The lid of a rover's front housing is a sample box that drops in from above and hangs by its rim. Dust and rain must not pass between rim and housing. One seal a year.

Datum: the middle of the box; x forward.
- Box outside: 166 × 594 mm.
- Rim: a flat plastic plate from x = −96 to 87 and y = ±308, corners rounded to 4 mm.
- Housing: sheet walls 1 mm thick, their outsides at x = −93 and 84, y = ±305. Their top edges end 2 mm under the rim when its screws are tight.
- The box comes out for service, and the seal must come with it.

The housing offers only a 1 mm sheet edge to seal on, so the seal must be soft enough for the edge to sink in. Closed-cell EPDM foam, 3 mm thick, is pressed to 2 mm there and keeps water out of its own cells.

I make it one closed frame, since joints at the corners would leak first. Outside it follows the rim; inside it fits round the box, which centres it for gluing. That gives strips 13 mm wide at the back, 11 mm at the sides and 4 mm at the front. The front can't be wider, as the box stands right behind the wall there. Everywhere the foam reaches 3 mm beyond the wall's outside.

It is glued under the rim and lifts off with the box. A laser cuts the frame from sheet.

CAD program (build123d, mm):

```python
"""Rim gasket."""

import math
from build123d import *

FRAME_W = 305
FRONT_X = 437.5
SEAL_T = 3
HOUSING_BACK = FRONT_X + FRAME_W / 2
HOUSING_FRONT = 767
HOUSING_Y = 305
SHELL_T = 1
BOX_L = 166
BOX_W = 594
RIM_OVER = 3


def rounded(points, closed):
    """The edges through corners (x, y) or (x, y, radius)."""
    corners, stops = [Vector(p[0], p[1]) for p in points], []
    for k, (point, corner) in enumerate(zip(points, corners)):
        if len(point) < 3 or not point[2]:
            stops.append((corner, None, corner))
            continue
        back, on = (corners[k - 1] - corner).normalized(), (corners[(k + 1) % len(corners)] - corner).normalized()
        half = math.radians(back.get_angle(on)) / 2
        reach = point[2] / math.tan(half)
        stops.append((corner + back * reach, corner + (back + on).normalized() * point[2] * (1 / math.sin(half) - 1), corner + on * reach))
    edges = []
    for k, (start, middle, end) in enumerate(stops):
        if middle is not None:
            edges.append(Edge.make_three_point_arc(start, middle, end))
        following = stops[(k + 1) % len(stops)][0]
        if (closed or k < len(stops) - 1) and (following - end).length > 1e-6:
            edges.append(Edge.make_line(end, following))
    return edges


def upward(face):
    return face if face.normal_at().Z > 0 else -face


def outline(points):
    return upward(Face(Wire(rounded(points, True))))


def rectangle(x0, y0, x1, y1, radius=0):
    return outline([(x0, y0, radius), (x1, y0, radius), (x1, y1, radius), (x0, y1, radius)])


BOX_X = HOUSING_FRONT - SHELL_T - BOX_L / 2


def rim_plan():
    return rectangle(HOUSING_BACK - RIM_OVER - BOX_X, -HOUSING_Y - RIM_OVER, HOUSING_FRONT + RIM_OVER - BOX_X, HOUSING_Y + RIM_OVER, 4)


outside = rim_plan()
inside = rectangle(-BOX_L / 2, -BOX_W / 2, BOX_L / 2, BOX_W / 2)

with BuildPart() as seal:
    with BuildSketch():
        add(outside)
        add(inside, mode=Mode.SUBTRACT)
    extrude(amount=SEAL_T)

result = seal.part
```
